A torch cable runs through a robot's hollow tool flange and bows and rubs there as the wrist bends. Design a lining that keeps it off the steel.

The hollow shaft is two steel rings screwed together, both with a 42 mm bore. They clamp a bearing ring, which keeps their faces 0.1 mm apart at the joint. From the rear end, the joint between them is at 31 mm and the front face at 48 mm. At the joint, the rear ring has a recess 44.4 mm across and 2 mm deep. A torch adapter is fitted later and reaches 3 mm into the front of the bore. The lining turns with the shaft, up to 190° each way, and must not creep out at either end. At least 38 mm must stay clear for the cable. It should be replaceable when worn. We need 400 a year.

Rubbing is the only load, so a thin plastic tube is enough. I turn it from acetal, which is slippery and wears slowly against a cable jacket.

The outside is 41.9 mm, 0.1 mm under the steel bore, so it slides in by hand. With a 40 mm bore the wall is just under 1 mm, and the cable gets 2 mm more room than the minimum.

That fit wouldn't last in PA6, which is tougher. In room air PA6 takes up water and grows by about 0.6%, or 0.25 mm on this diameter, which is 0.15 mm more than the bore has room for: a fitted lining would jam, and a spare from the shelf wouldn't slide in. Acetal grows by only some 0.04 mm here, which leaves 0.06 mm of play.

To keep it from creeping I leave a collar of 44 mm, 2 mm long, which drops into the recess at the joint. Screwing the two rings together traps it in both directions. The gap between them leaves it 0.1 mm of play, so it doesn't keep them from clamping their bearing. It needs no glue and comes out when the rings are parted.

The lining starts flush with the rear end and is 44 mm long. It therefore stops 1 mm short of the torch adapter's spigot and can't hold the adapter off its seat. Its edges are broken by 0.3 mm.

The part in build123d (millimetres):

```python
"""Wrist liner. Keeps the torch cable off the steel; its collar lies between the two steel rings.

z runs forward from axis 5, about which the wrist bends; the rear end is at z = 57.
Turned from acetal (POM): in room air, PA6 would grow by more than the play in the bore.
"""

import math
from build123d import *

FLANGE_X = 105  # axis 5 to the tool flange
LEAD_IN = 0.5  # chamfer at seats, spigots and shaft ends
HOUSING_REAR = 57
GEAR_6_JOINT = 88
WRIST_BORE = 42
LINER_BORE, LINER_COLLAR, LINER_COLLAR_T, LINER_PLAY, MOUNT_PILOT = 40, 44, 2, 0.1, 3
ADD = Mode.ADD


def sin(degrees):
    return math.sin(math.radians(degrees))


def tan(degrees):
    return math.tan(math.radians(degrees))


def spot(axis, level, u=0, v=0):
    """A point at that level of an axis; u and v are the two other coordinates, in the order x, y, z."""
    return Vector({"X": (level, u, v), "Y": (u, level, v), "Z": (u, v, level)}[axis[-1]])


def corners(points):
    """For each corner (u, v) or (u, v, radius) of an outline: where its round begins, its middle, and where it ends."""
    out = []
    for k, point in enumerate(points):
        here, radius = Vector(*point[:2]), point[2] if len(point) > 2 else 0
        back, on = ((Vector(*points[(k + step) % len(points)][:2]) - here).normalized() for step in (-1, 1))
        half = back.get_angle(on) / 2
        reach = radius / tan(half)
        out.append((here + back * reach, here + (back + on).normalized() * (radius / sin(half) - radius) if radius else here, here + on * reach))
    return out


def sketch(points, place):
    """The face inside an outline; place(u, v) lays it into space."""
    rounds, edges = [[place(p.X, p.Y) for p in corner] for corner in corners(points)], []
    for (start, middle, end), following in zip(rounds, rounds[1:] + rounds[:1]):
        if (end - start).length > 1e-6:
            edges.append(Edge.make_three_point_arc(start, middle, end))
        if (following[0] - end).length > 1e-6:
            edges.append(Edge.make_line(end, following[0]))
    return Face(Wire(edges))


def lathe(profile, axis="Z", at=(0, 0), mode=ADD):
    """Revolves a profile of (radius, level) about a line along an axis."""
    return revolve(sketch(profile, lambda r, level: spot(axis, level, at[0] + r, at[1])), Axis(spot(axis, 0, *at), spot(axis, 1)), mode=mode)


def stepped(*steps):
    """One side of a turned profile from steps (diameter, from, to), as (radius, level); a gap between two steps is a cone."""
    return list(dict.fromkeys(p for d, start, end in steps for p in ((d / 2, start), (d / 2, end))))


def broken(profile, size=LEAD_IN):
    """An anticlockwise turned profile with its square outside corners chamfered."""
    out = []
    for k, point in enumerate(profile):
        here = Vector(*point)
        back, on = Vector(*profile[k - 1]) - here, Vector(*profile[(k + 1) % len(profile)]) - here
        if point[0] > 0 and on.cross(back).Z > 0 and abs(back.dot(on)) < 1e-6 and min(back.length, on.length) > 2.4 * size > 0:
            out += [tuple(here + way.normalized() * size)[:2] for way in (back, on)]
        else:
            out.append(point)
    return out


def turned(outside, inside=None, size=LEAD_IN):
    """The closed profile of a turned piece from its outside and inside steps, both listed upward."""
    bore = stepped(*inside) if inside else [(0, outside[0][1]), (0, outside[-1][2])]
    return broken(stepped(*outside) + bore[::-1], size)


COLLAR_X = GEAR_6_JOINT - LINER_COLLAR_T
LINER_D, LINER_END = WRIST_BORE - LINER_PLAY, FLANGE_X - MOUNT_PILOT - 1
LINER = turned([(LINER_D, HOUSING_REAR, COLLAR_X), (LINER_COLLAR, COLLAR_X, GEAR_6_JOINT), (LINER_D, GEAR_6_JOINT, LINER_END)], [(LINER_BORE, HOUSING_REAR, LINER_END)], 0.3)

with BuildPart() as liner:
    lathe(LINER)

result = liner.part
```
